Please draw the planet gear for the last stage of a small joint gearbox. Each gearbox has three, so the year's need is 4,500.

It runs between a hardened steel sun of 24 teeth and a fixed brass ring of 72 teeth, both module 0.5, 20° pressure angle and 5.1 mm wide. Its axis is 12 mm from the sun's. It turns on two ball bearings, 4 x 8 x 2 mm, side by side and centred in its width. Their outer rings are 6.7 mm across on the inside of the face, and they have 0.008 mm of play. Between the plates on either side there is 5.5 mm.

At stall each of the two meshes carries 111 N, and the torque reverses. The stage may add no more than 11 arcmin of lost motion at the carrier. The gears are greased for life.

Centre distance and ring fix the count at 24 teeth. The face is 5 mm wide, just inside the sun and ring, and leaves 0.25 mm to each plate.

Root stress at stall is 111 / (5 x 0.5 x 0.337) = 132 MPa, which phosphor bronze bears. Bronze also runs well on the hardened sun and needs no heat treatment after cutting, so the teeth keep their shape. The blank is turned and bored, then hobbed on that bore, so teeth and bearings share an axis.

The teeth are cut 0.025 mm thin. With the bearings' play the carrier can move 0.033 mm at 12 mm, or 9.5 arcmin.

Both bearings press from one side into a 7.99 mm seat, against a lip 0.5 mm thick with a 7.2 mm opening. The lip touches only the outer ring. Under the tooth roots 1.4 mm of wall remains.

The model, in CadQuery:

```python
"""Output planet."""

import math
import cadquery as cq

LEAD = 0.3
BEARING_PRESS = 0.01
OUT_BEARING = dict(bore=4, od=8, width=2, inner=5.3, outer=6.7, ball=1.2, balls=7, play=0.008)  # MR84
PRESSURE_ANGLE = 20
OUT_BACKLASH = 0.025
OUT_MODULE = 0.5
OUT_PLANET = 24
OUT_PLANET_H = 5
PLANET_LIP_D = 7.2  # the shoulder that a planet's bearings are pressed against
OUT_LIP_H = OUT_PLANET_H / 2 - OUT_BEARING["width"]


def polar(r, angle):
    return r * math.cos(math.radians(angle)), r * math.sin(math.radians(angle))


def spaced(count, start=0):
    return [start + k * 360 / count for k in range(count)]


def tooth_flanks(module, teeth, shift=0, thin=0, ring=False, first=0, shorter=0, deeper=0):
    """For each involute tooth: rising flank, middle of the tip, falling flank, middle of the next gap.
    With ring, the teeth are the gaps of an internal gear. The bottom clearance of 0.25 modules is rounded."""
    alpha = math.radians(PRESSURE_ANGLE)
    pitch_r = module * teeth / 2
    base_r = pitch_r * math.cos(alpha)
    low, high = pitch_r + module * (shift - 1) + shorter, pitch_r + module * (shift + 1) + deeper
    tip, root = (high + module / 4, low) if ring else (high, low - module / 4)
    thick = module * (math.pi / 2 + 2 * shift * math.tan(alpha)) - thin

    def half_angle(r):
        roll = math.acos(min(base_r / r, 1))
        return math.degrees(thick / (2 * pitch_r) + math.tan(alpha) - alpha - math.tan(roll) + roll)

    radii = [low + (high - low) * k / 4 for k in range(5)]
    return [([polar(r, a - half_angle(r)) for r in radii], polar(tip, a), [polar(r, a + half_angle(r)) for r in radii[::-1]], polar(root, a + 180 / teeth))
            for a in spaced(teeth, first)]


def gear_outline(flanks):
    outline = cq.Workplane("XY").moveTo(*flanks[0][0][0])
    for (rise, tip, fall, root), following in zip(flanks, flanks[1:] + flanks[:1]):
        outline = (
            outline.spline(rise[1:], includeCurrent=True)
            .threePointArc(tip, fall[0])
            .spline(fall[1:], includeCurrent=True)
            .threePointArc(root, following[0][0])
        )
    return outline.close()


flanks = tooth_flanks(OUT_MODULE, OUT_PLANET, thin=OUT_BACKLASH)
height = OUT_PLANET_H
bearing = OUT_BEARING
lip_h = OUT_LIP_H

teeth, seat_d = gear_outline(flanks), bearing["od"] - BEARING_PRESS
planet = (
    teeth.extrude(height)
    .faces(">Z")
    .workplane(origin=(0, 0, height))
    .cboreHole(PLANET_LIP_D, seat_d, height - lip_h)
)
# the rim of the bearing seat is the only edge centred on the axis
planet = planet.faces(">Z").edges(cq.selectors.NearestToPointSelector((0, 0, height))).chamfer(LEAD)

result = planet
```
